A toy quadcopter's battery slides in from the tail, and this cover closes the hull under it. Dimensions in mm from the hull's middle, nose toward -y, z = 0 at the tips of the front legs. The craft stands nose up, so the floor rises to z 4.6 under the tail.

Requirements:
- Close an opening in the hull's underside at z 8; the hull there is 37.5 wide, from y -30.6 to 50.6. Stay above z 5 at rest.
- Fix to posts at (±16, 45) and (±16, -8) with 1.4 mm screws from below.
- Carry the battery: underside z 8.2, 28 wide, y -19.2 to 50. It leaves toward +y.
- Keep it home in flight and release it by thumb, without tools, for every charge.
- Hold a camera looking down at (0, -26.3), barrel 4.4 across and 5 long.
- Support the contact block, underside z 11.8, at x 7, y -24 to -19.5.
- Leave the lead opening in the front wall, x ±9.5, free above z 10.
- Let cooling air reach the battery.
- 100,000 a year.

A separate latch would add a piece and a spring, so the cover is its own latch. It is moulded in ABS, which bends and returns.

The tongue is 15 mm wide and runs from a cross beam at y 34 to a hook just behind the battery's tail. The hook stands 1.2 mm above the battery's underside. Over a free length of 16.4 mm and a root of 2.1 mm, the strain is at most 1.5 x 2.1 x 1.2 / 16.4² = 1.4 %, which suits occasional use but leaves little over. This battery comes out for every charge, though, and ABS bears only about 1.1 % again and again. The tongue thins to 1.5 mm at its tip, to even out the bending; that lowers the factor of 1.5 to 1.17 and the strain to 1.1 %, with nothing over. Square corners where the slits beside the tongue end, at its root, would raise the strain there past 1.1 % and start a crack, so they are rounded to 0.5 mm. Along the tongue the round runs through the whole 2.1 mm, not just the floor's 0.95 mm, because pressing the latch stretches the tongue's top. A ramp beyond the hook takes the thumb. Pressed far enough to let go, the tongue's end drops 1.6 mm to z 4.4, and the floor there is at z 4.6, so the craft has to be picked up to free the battery.

Two runners carry the battery just below z 8.2. They widen toward the tail and tie the cross beam in, so that the beam does not twist. Nine slots let air in. A tube holds the camera, and a small upright supports the contact block. The screw heads sink into cups and stand only 0.2 mm proud.

CAD program (FreeCAD, mm):

```python
"""Belly cover."""

import math
import FreeCAD as App
import Part
from FreeCAD import Vector

WALL = 0.95
DRAFT = 1.0
SMALL_CLEAR = 1.6
SMALL_HEAD = 3.0
HULL_FRONT = -31
HULL_TAIL = 51
HULL_BOTTOM = 8
BELLY_Z = 6
BELLY_SCREWS = [(16, 45), (16, -8)]
BELLY_CAMERA = (0, -26.3)
LEAD_NOTCH = (-9.5, 9.5)  # the lead opening in the hull's front wall
LATCH_HALF = 7.5
LATCH_ROOT = 34
LATCH_T = (2.1, 1.5)
LATCH_HOOK = 1.2
LATCH_PLAY = 0.4
LATCH_ROUND = 0.5  # at the ends of the slits beside the tongue
LATCH_BEAM, RUNNER = 5, (9, 10, 12.6)  # the cross beam at its root, and the battery's runners, which widen to carry it
PACK_Y = (-19.2, 50)
PACK_Z = (8.2, 19.8)
CONTACT_X = 7
CONTACT_Z = 13.8
CONTACT_Y = PACK_Y[0] - 0.3  # the battery stops short of the contacts' block
LENS_D = 4.4
LENS_L = 5


def lean(height, angle=DRAFT):
    return abs(height) * math.tan(math.radians(angle))


def pair(*points):
    return [(s * p[0], *p[1:]) for p in points for s in (1, -1)]


def flip(points, side):
    return [(side * p[0], *p[1:]) for p in points]


def rect(x0, x1, y0, y1, r=0):
    return [(x0, y0, r), (x1, y0, r), (x1, y1, r), (x0, y1, r)]


def outline(points, z, inset=0.0):
    """The wire at height z through corners (x, y) or (x, y, radius), drawn in by inset."""
    at = [Vector(p[0], p[1], z) for p in points]
    area = sum(a.x * b.y - a.y * b.x for a, b in zip(at, at[1:] + at[:1]))
    turn = math.copysign(1, area)
    corners = []
    for k, point in enumerate(points):
        u = (at[k] - at[k - 1]).normalize()
        v = (at[(k + 1) % len(at)] - at[k]).normalize()
        corner = at[k] + Vector(-u.y - v.y, u.x + v.x, 0) * (turn * inset / (1 + u.dot(v)))
        if len(point) > 2 and point[2]:
            r = max(point[2] - math.copysign(1, u.cross(v).z * turn) * inset, 0.2)
            half = math.acos(u.dot(v)) / 2
            corners.append((
                corner - u * (r * math.tan(half)),
                corner + (v - u).normalize() * (r / math.cos(half) - r),
                corner + v * (r * math.tan(half)),
            ))
        else:
            corners.append((corner,))
    edges = []
    for this, following in zip(corners, corners[1:] + corners[:1]):
        if len(this) == 3:
            edges.append(Part.Arc(*this).toShape())
        if (this[-1] - following[0]).Length > 1e-5:
            edges.append(Part.LineSegment(this[-1], following[0]).toShape())
    return Part.Wire(edges)


def rib(a, b, width):
    """A rib with round ends, from a to b."""
    a, b = Vector(*a), Vector(*b)
    u = (b - a).normalize() * (width / 2)
    n = Vector(-u.y, u.x, 0)
    return [(p.x, p.y, width / 2) for p in (a - u - n, b + u - n, b + u + n, a - u + n)]


def pad(points, z0, z1, inset=0.0, draft=DRAFT):
    """A drafted pad, rib or pocket: its outline at z0, narrower at z1."""
    base = outline(points, z0, inset)
    if not draft:
        return Part.Face(base).extrude(Vector(0, 0, z1 - z0))
    return Part.makeLoft([base, outline(points, z1, inset + lean(z1 - z0, draft))], True, True)


def boss(places, d, z0, z1, draft=0.6):
    """Round bosses: diameter d at z0, narrower at z1."""
    cones = []
    for x, y in places:
        cone = Part.makeCone(d / 2, d / 2 - lean(z1 - z0, draft), z1 - z0, Vector(x, y, z0))
        if x < 0:
            # keep the seam on the outer side, inside the cover's wall
            cone.rotate(Vector(x, y, z0), Vector(0, 0, 1), 180)
        cones.append(cone)
    return cones


def hole(places, d, z0, z1):
    return [Part.makeCylinder(d / 2, z1 - z0, Vector(x, y, z0)) for x, y in places]


def across(profile, span):
    """A side profile (y, z), carried straight across."""
    points = [Vector(span[0], y, z) for y, z in profile]
    return Part.Face(Part.makePolygon(points + points[:1])).extrude(Vector(span[1] - span[0], 0, 0))


BELLY_PLAN = rect(-18.7, 18.7, HULL_FRONT + 0.45, HULL_TAIL - 0.45, 1.5)


def make_belly_cover():
    plan, floor, tail, hook = BELLY_PLAN, BELLY_Z + WALL, PACK_Y[1] + LATCH_PLAY, PACK_Z[0] + LATCH_HOOK

    cover = pad(plan, HULL_BOTTOM, BELLY_Z)
    cover = cover.makeFillet(0.8, [e for e in cover.Edges if abs(e.CenterOfMass.z - BELLY_Z) < 1e-3])
    cover = cover.cut(pad(plan, HULL_BOTTOM + 1, floor, inset=1.1))

    runner = [
        (RUNNER[0], PACK_Y[0] + 2),
        (RUNNER[1], PACK_Y[0] + 2),
        (RUNNER[1], LATCH_ROOT - 12),
        (RUNNER[2], LATCH_ROOT - LATCH_BEAM),
        (RUNNER[2], 49.8),
        (RUNNER[0], 49.8),
    ]
    cover = cover.fuse([pad(flip(runner, side), floor - 0.2, PACK_Z[0] - 0.02) for side in (1, -1)]).removeSplitter()
    cover = cover.cut([pad(rib((-7, 4 * k - 10), (7, 4 * k - 10), 2), BELLY_Z - 1, floor + 0.5, draft=0) for k in range(9)])
    cover = cover.cut(pad(rect(-LATCH_HALF - 0.5, LATCH_HALF + 0.5, 48, 55), floor, HULL_BOTTOM + 1, draft=0)).removeSplitter()

    # the battery's latch: a cross beam, and on it a tongue with a hook and a thumb ramp
    root, tip = (BELLY_Z + thick for thick in LATCH_T)
    beam = [(LATCH_ROOT - LATCH_BEAM - 1.5, floor - 0.2), (LATCH_ROOT - LATCH_BEAM, root), (LATCH_ROOT, root), (LATCH_ROOT, floor - 0.2)]
    cover = cover.fuse(across(beam, (-RUNNER[0] - 0.3, RUNNER[0] + 0.3))).removeSplitter()
    tongue = [
        (LATCH_ROOT - 1, BELLY_Z),
        (LATCH_ROOT - 1, root),
        (LATCH_ROOT, root),
        (tail, tip),
        (tail, hook),
        (tail + 0.8, hook),
        (tail + 3.6, tip),
        (tail + 3.6, BELLY_Z),
    ]
    cover = cover.fuse(across(tongue, (-LATCH_HALF - 0.6, LATCH_HALF + 0.6))).removeSplitter()
    # the slits trim the tongue to its width and leave its root rounded through the whole thickness
    slit = rect(LATCH_HALF, LATCH_HALF + 1.2, LATCH_ROOT, 55, LATCH_ROUND)
    cover = cover.cut([pad(flip(slit, side), BELLY_Z - 1, hook + 1, draft=0) for side in (1, -1)]).removeSplitter()

    screws = pair(*BELLY_SCREWS)
    cover = cover.fuse(boss(screws, SMALL_HEAD + 2 * WALL, floor - 0.2, HULL_BOTTOM)).removeSplitter()
    cover = cover.cut(hole(screws, SMALL_HEAD, BELLY_Z - 1, floor))
    cover = cover.cut(hole(screws, SMALL_CLEAR, BELLY_Z, HULL_BOTTOM))
    cover = cover.fuse(boss([BELLY_CAMERA], LENS_D + 2.1, floor - 0.2, BELLY_Z + LENS_L + 0.2)).removeSplitter()
    cover = cover.cut(hole([BELLY_CAMERA], LENS_D + 0.1, BELLY_Z, BELLY_Z + LENS_L + 1))

    cover = cover.fuse(pad(rect(CONTACT_X - 2.5, CONTACT_X + 2.5, CONTACT_Y - 4, CONTACT_Y - 2.8), floor - 0.2, CONTACT_Z - 2.02))
    cover = cover.fuse(pad(rect(LEAD_NOTCH[0] + 0.2, LEAD_NOTCH[1] - 0.2, HULL_FRONT + 0.55, HULL_FRONT + 1.45), HULL_BOTTOM - 0.2, HULL_BOTTOM + 1.5))
    corner = [(17.7, -25), (17.7, -29.5), (12, -29.5), (12, -28.5), (16.7, -28.5), (16.7, -25)]
    cover = cover.fuse([pad(flip(corner, side), floor - 0.2, HULL_BOTTOM + 1.2) for side in (1, -1)])
    return cover.removeSplitter()


result = make_belly_cover()
Part.show(result)
```
